Still cultures stand on a shelf that slides into an incubator between two wire side frames. The part wanted is the cross member of those frames on which the shelf lies. Sideways distances are from the chamber's middle.

- Posts: two 6 mm upright rods in each frame, 395 mm apart from front to back, with their centres at 340 mm. The member is joined to their inner sides.
- Shelf: flat underneath, with its side edges at 336 mm. It can shift 1 mm either way and must still lie securely.
- The shelf's rear edge is turned down by 10 mm as far out as 318 mm, and must pass between the two frames when the shelf is drawn forward.
- Load: shelf and ware weigh 8 kg, so 40 N on each side.
- Humid air, 70% ethanol, 120 °C.
- Each frame has two, one below the other: 2,400 a year.

A straight rod on the posts would lie with its centre at 334 mm, only 2 mm inside the shelf's edge, and the shelf can shift by half of that. So the rod steps inward by 10 mm between the posts. Its centre then lies at 324 mm, and the shelf overlaps it by 12 mm. Its inner side is at 321 mm, so the turned-down edge still passes with 3 mm to spare.

It is 6 mm stainless rod like the posts, which suits resistance welding. Spread over the 395 mm span, 40 N gives 40 x 395/8 = 1,975 N·mm, or 93 MPa, well within what 304 bears. How far it sags depends on how stiffly the posts hold its ends, and is to be tested.

The steps run at 30° with a bend radius of 15 mm, gentle for this rod and easy to wipe. About 24 mm stays straight at each end for the weld, and 8 mm of it reaches past the post's centre.

The model, in CadQuery:

```python
"""Shelf rung. X runs from front to back, with its zero midway between the posts; Y points to the chamber's middle, with its zero 334 mm out from there."""

from math import cos, radians, sin, tan
import cadquery as cq

ROD = 6
ROD_BEND = 15
RAIL_L = 411
RUNG_END, RUNG_IN, RUNG_LEAN = 28, 10, 30  # between the posts the rungs step in under the shelf

lean = radians(RUNG_LEAN)
x_end = RAIL_L / 2
x_out = x_end - RUNG_END
x_in = x_out - RUNG_IN / tan(lean)

# each bend starts and ends this far from its corner
t = ROD_BEND * tan(lean / 2)
dx, dy = t * cos(lean), t * sin(lean)

path = (
    cq.Workplane("XY")
    .moveTo(-x_end, 0)
    .lineTo(-x_out - t, 0)
    .tangentArcPoint((-x_out + dx, dy), relative=False)
    .lineTo(-x_in - dx, RUNG_IN - dy)
    .tangentArcPoint((-x_in + t, RUNG_IN), relative=False)
    .lineTo(x_in - t, RUNG_IN)
    .tangentArcPoint((x_in + dx, RUNG_IN - dy), relative=False)
    .lineTo(x_out - dx, dy)
    .tangentArcPoint((x_out + t, 0), relative=False)
    .lineTo(x_end, 0)
)

result = cq.Workplane("YZ", origin=(-x_end, 0, 0)).circle(ROD / 2).sweep(path)
```
